A servo moves a pair of steered wheels by pulling on their tie rod, a 3 mm stainless wire, and this part is where its short drag link takes hold. The link's eye turns on a sleeve of 3.14 mm diameter, held down by an M2 × 6 screw whose head seats 9 mm above the rod's axis. The eye's centre is 7 mm above that axis and 41 mm from the rod's middle, and the sleeve's foot is 1.6 mm below the eye's centre. The rod is straight only from 36.7 to 54.5 mm from its middle. The pull is up to 64 N along the rod, in both directions. The position must be adjustable when the steering is centred. 80 a year are needed.

The part must slide for centring and then grip, so it is a small block with a cross hole and a set screw, milled from 6061-T6 bar. The hole is 3.1 mm for the 3 mm rod.

The block is 7 mm long, from 37.5 to 44.5 mm, which keeps it off the bend. Its top is 5.4 mm above the rod's axis, where the sleeve's foot stands. An M2 thread runs from there down to the hole. The screw enters by 2.4 mm and ends 1.5 mm above the rod, so it can't jam on it.

One side reaches 5.5 mm from the axis and the other only 3.5 mm. The thicker side gives an M3 set screw of 4 mm length its full thread. Its grip against 64 N is to be tested, with locking compound on the thread.

The part in FreeCAD (millimetres):

```python
"""Tie rod clamp. The origin is on the rod's axis under the link's eye, 41 mm from the rod's middle; x runs along the rod and z up."""

import FreeCAD as App
import Part
from FreeCAD import Vector

TIE_D = 3
CLAMP_HALF = 3.5
CLAMP_BACK = 5.5
CLAMP_TOP = 5.4
XP, YP, ZP = Vector(1, 0, 0), Vector(0, 1, 0), Vector(0, 0, 1)


def hole(shape, at, way, d, depth):
    return shape.cut(Part.makeCylinder(d / 2, depth, Vector(*at), way))


part = Part.makeBox(
    2 * CLAMP_HALF,
    CLAMP_BACK + CLAMP_HALF,
    CLAMP_HALF + CLAMP_TOP,
    Vector(-CLAMP_HALF, -CLAMP_BACK, -CLAMP_HALF),
)
part = hole(part, (CLAMP_HALF, 0, 0), -XP, TIE_D + 0.1, 2 * CLAMP_HALF)
part = hole(part, (0, 0, CLAMP_TOP), -ZP, 2, CLAMP_TOP)
part = hole(part, (0, -CLAMP_BACK, 0), YP, 3, CLAMP_BACK)

result = part.removeSplitter()
Part.show(result)
```
